- Holds one shock absorber on a moving gantry's saddle. At the end of travel the absorber strikes a fixed post.
- Number needed: 320 a year.
- Datum: top of the saddle's steel plate, and the saddle's middle along the travel.
- Absorber: thread M25 x 1.5, axis 22 mm above the plate and parallel to the travel. Its locknut, 30 mm across flats, bears on the block's outer side and takes the blow.
- The plate is flat out to 90 mm from the middle, then slopes away. A gear guard fills the first 30.5 mm.
- A cover leaves 32 mm on one side of the axis, 23 mm on the other, and 51 mm above the plate.
- Blow: 129 J stopped in 25 mm, a mean of 5.2 kN, seldom. Oil mist and fine metal dust.

The block must pass a 5.2 kN push from a nut into the plate below, inside a low cover. A piece of 40 x 20 mm flat bar, sawn 42 mm long and stood on end, does it with no milling.

The nut sets the face. It measures 34.6 mm over its corners, so 40 x 42 mm supports it fully, whichever way it stops. Around the M25 thread there are 7.5 mm of steel at the sides and top and 9.5 mm below.

The 20 mm lies along the blow. At the foot the bending stress is 5200 x 22 / (40 x 20² / 6) = 43 MPa, which leaves room for a peak well above the mean. It also gives the thread 13 turns, so the absorber can be screwed in or out to set where it meets the post.

S235 welds straight to the plate, where the block ends flush with the flat part. It is drilled and tapped first, and the thread is masked when the saddle is painted.

CAD program (FreeCAD, mm):

```python
"""Shock block. y runs along the travel, and z = 0 is the top of the saddle's plate.

The origin lies under the block's own middle, 80 mm from the saddle's middle.
SHOCK_Z and TONGUE_TOP, the absorber's axis and the plate's top, are heights above the floor.
"""

import FreeCAD as App
import Part
from FreeCAD import Vector

SHOCK_D = 25
SHOCK_Z = 710
SHOCK_BLOCK = (40, 20, 42)
TONGUE_TOP = 688
BACK = Vector(0, 1, 0)

length, width, height = SHOCK_BLOCK

block = Part.makeBox(length, width, height, Vector(-length / 2, -width / 2, 0))
bore = Part.makeCylinder(SHOCK_D / 2, width, Vector(0, -width / 2, SHOCK_Z - TONGUE_TOP), BACK)

result = block.cut(bore)
Part.show(result)
```
